Design the tie that joins the two outer mast rails of a stacker near their top and anchors both lifting chains.

Positions are from the truck's centre line (x) and the rails' front faces (y = 0, rear positive).

- Rails: front faces from x = 292 to 336 each side; the tie joins them permanently.
- Chains: one M16 anchor stud each side at x = 200, y = 11, pulling upward with 8.1 kN.
- Moving past behind: inner rails from x = 242 outward, their fronts at y = 20; carriage plates between x = 225 and 240, from y = 34 back; other carriage parts from y = 70 back.
- A column cover lies against the tie's front at y = 0, within x = ±81, held by two M6 screws at x = ±45, 10 mm above the tie's underside.
- Height available: 60 mm.

Quantity: 400 a year.

The chains pull behind the rails' front faces, while the inner rails block a straight bar between the rails. So the tie has two depths. In front of the rails it is a strap 15 mm thick. Between the carriage plates it thickens rearward to y = 45 and takes the chain holes, staying 4 mm clear of the plates at each side.

The strap governs. With the rail reaction at x = 314, its moment at x = 240 is 8.1 kN x 74 mm = 0.6 kN m. A height of 50 mm gives 6.25 cm³ and 96 MPa. The chain also pulls 18.5 mm behind the strap's middle and twists it with 0.15 kN m, which adds 49 MPa of shear. Together they come to about 130 MPa, comfortable in S355.

This outline is plasma cut from 50 mm plate in one piece, with no weld between strap and anchor. The middle of the front is set back to y = 0 for the column cover. Chain holes are 17.5 mm, and two 6.6 mm holes run through from the rear for the cover's screws. The sharpest open upright corners are cut to R2 and edges broken, since hands come near.

The model, in CadQuery:

```python
"""Mast tie. Here the rails' front faces lie at y = -150, rear positive. The tie stands on z = 0; TIE_Z and the heights in TIE_SCREWS count from the floor."""

import math
import cadquery as cq

CORNER_R = 2  # blunts the upright corners of thick plates where a hand meets them
MAST_Y, RAIL_T, RAIL_GAP = -90, 16, 4  # the gap lies between the inner and the outer rail on all sides
OUTER_X = 336
OUTER_W = 120
OUTER_H = 44
OUTER_FRONT = MAST_Y - OUTER_W / 2
INNER_X = OUTER_X - OUTER_H - RAIL_GAP
TIE_Z, TIE_H, TIE_FRONT, TIE_REAR, TIE_RECESS = 1880, 50, -165, -105, 173
TIE_SCREWS = [(-45, 1890), (45, 1890)]
GUIDE_W = 28
WEB_GAP = 2
STUB_COLLAR = 1
ROLLER_SHIM = 1
SHEAVE_Y = -95
SHEAVE_D = 76
CHAIN_H = 12
CHAIN_X = 200
CHAIN_R = (SHEAVE_D + CHAIN_H) / 2
CHEEK_X, ROLLER_PLATE_T = INNER_X - RAIL_T - WEB_GAP - GUIDE_W - ROLLER_SHIM - STUB_COLLAR, 15
PASSES = {3: 3.4, 4: 4.5, 5: 5.5, 6: 6.6, 8: 9, 10: 11, 12: 13.5, 16: 17.5}


def both_sides(half):
    """The corners of the +x half, then their mirror images."""
    return [*half, *((-x, y) for x, y in reversed(half))]


inside = CHEEK_X - ROLLER_PLATE_T - 4
corners = both_sides([
    (TIE_RECESS - 8, OUTER_FRONT),
    (TIE_RECESS, TIE_FRONT),
    (OUTER_X - 3, TIE_FRONT),
    (OUTER_X - 3, OUTER_FRONT),
    (CHEEK_X, OUTER_FRONT),
    (inside, -138),
    (inside, -118),
    (inside - 38, TIE_REAR),
])
blunted = both_sides([(OUTER_X - 3, TIE_FRONT), (inside, -118)])

tie = (
    cq.Workplane("XY")
    .polyline(corners)
    .close()
    .extrude(TIE_H)
    .edges("|Z")
    .filter(lambda e: any(math.dist((e.Center().x, e.Center().y), p) < 0.1 for p in blunted))
    .fillet(CORNER_R)
)

chain_holes = (
    cq.Workplane("XY")
    .pushPoints([(s * CHAIN_X, SHEAVE_Y - CHAIN_R) for s in (1, -1)])
    .circle(PASSES[16] / 2)
    .extrude(TIE_H)
)
screw_holes = (
    cq.Workplane("XZ", origin=(0, TIE_REAR, 0))
    .pushPoints([(x, z - TIE_Z) for x, z in TIE_SCREWS])
    .circle(PASSES[6] / 2)
    .extrude(TIE_REAR - OUTER_FRONT)
)

result = tie.cut(chain_holes).cut(screw_holes)
```
